The horizontal axis of a soldering robot has its rails and belt on the front of a beam. They need covering against solder splashes while the carriage passes.

- End blocks: front faces 25 mm wide, 993 mm between centres, each with two M4 threads 27 mm apart vertically; these faces are the datum
- The carriage's plate runs 2 mm behind the datum, the tool head's plate 6 mm in front of it
- Two carriage arms join these plates above and below, with 82 mm between them
- Travel 600 mm; nothing may rub
- Carries only its own weight
- Must come off for greasing the rails without removing the head
- A hood encloses the robot: its side walls stand about 30 mm beyond the end blocks, each with a removable window in line with the cover, whose opening is 292 mm wide and 427 mm high
- 150 a year

The cover has to be a straight strip that lives inside the carriage's loop: 82 mm high and 8 mm deep, with a metre between supports.

A 6063 profile gives that straightness and needs only sawing, four holes and anodising. It is 80 mm high, so 1 mm stays free at each arm. It is 1018 mm long and ends flush with the end blocks.

The section is 3 mm thick with a middle band raised by 1 mm. The band lifts the stiffness against bowing from 180 to about 305 mm⁴ and still leaves 2 mm to the head's plate.

It remains a splash cover, not a handhold: at mid-length about 2 N bows it through the 2 mm behind it. Its own weight acts along the 80 mm height, where sag is about 0.01 mm.

With its four screws and a side window out, the strip slides out endways behind the head.

The model, in build123d:

```python
"""Beam cover. It slides out from behind the head, through a side window.

The origin is the middle of its back face, which lies on the datum: x points up, y along the beam and z to the front.
"""

from types import SimpleNamespace as Sizes
from build123d import *

UP = (0, 0, 1)
CUT = Mode.SUBTRACT
CLEAR = {3: 3.4, 4: 4.5, 5: 5.5, 6: 6.6, 12: 13}  # ISO 273 clearance holes


def grid(across, along):
    return [(a, b) for a in across for b in along]


def both(size, middle=0):
    return (middle - size, middle + size)


POST_W = 25
POST_X = 496.5
BEAM_HALF = 40
BEAM_L = 2 * POST_X - POST_W
BEAM_COVER_T = 3
BEAM_BAND = (17, 1)
BEAM_COVER_SCREWS = both(13.5)
HOLES = []  # the hole table: every hole that has been drawn, for the drilling programs


def on_z(z, points):
    return [(a, b, z) for a, b in points]


def facing(points, way):
    """Places whose z points along way."""
    return [Plane(p, z_dir=way).location for p in points]


def rods(points, way, d, length, mode=Mode.ADD):
    with Locations(*facing(points, way)):
        Cylinder(d / 2, length, align=(Align.CENTER, Align.CENTER, Align.MIN), mode=mode)


def drill(points, way, d, depth, kind="plain", **more):
    """Holes from points along way. Kinds: plain, reamed, bored, tapped, counterbored, countersunk."""
    rods(points, way, d, depth, CUT)
    HOLES.extend(Sizes(at=tuple(p), way=tuple(way), d=d, depth=depth, kind=kind, **more) for p in points)


def outline(plane, points, holes=(), radius=0, corners=None):
    """A polygon on plane; radius rounds the corners listed, or all."""
    with BuildSketch(plane) as shape:
        with BuildLine():
            Polyline(*points, close=True)
        make_face()
        if radius:
            picked = [Vector(*points[k]) for k in corners or range(len(points))]
            fillet([v for v in shape.vertices() if any((Vector(v) - p).length < 1e-4 for p in picked)], radius)
        for hole in holes:
            with BuildLine():
                Polyline(*hole, close=True)
            make_face(mode=CUT)
    return shape.sketch


def mirrored(half):
    return half + [(-x, z) for x, z in half[::-1]]


BEAM_COVER_L = BEAM_L + 2 * POST_W
BEAM_COVER_SECTION = mirrored([(BEAM_HALF, 0), (BEAM_HALF, BEAM_COVER_T), (BEAM_BAND[0] + BEAM_BAND[1], BEAM_COVER_T), (BEAM_BAND[0], BEAM_COVER_T + BEAM_BAND[1])])

with BuildPart() as cover:
    extrude(outline(Plane.XZ, BEAM_COVER_SECTION), BEAM_COVER_L / 2, both=True)
    drill(on_z(0, grid(BEAM_COVER_SCREWS, both(POST_X))), UP, CLEAR[4], BEAM_COVER_T + BEAM_BAND[1])

result = cover.part
```
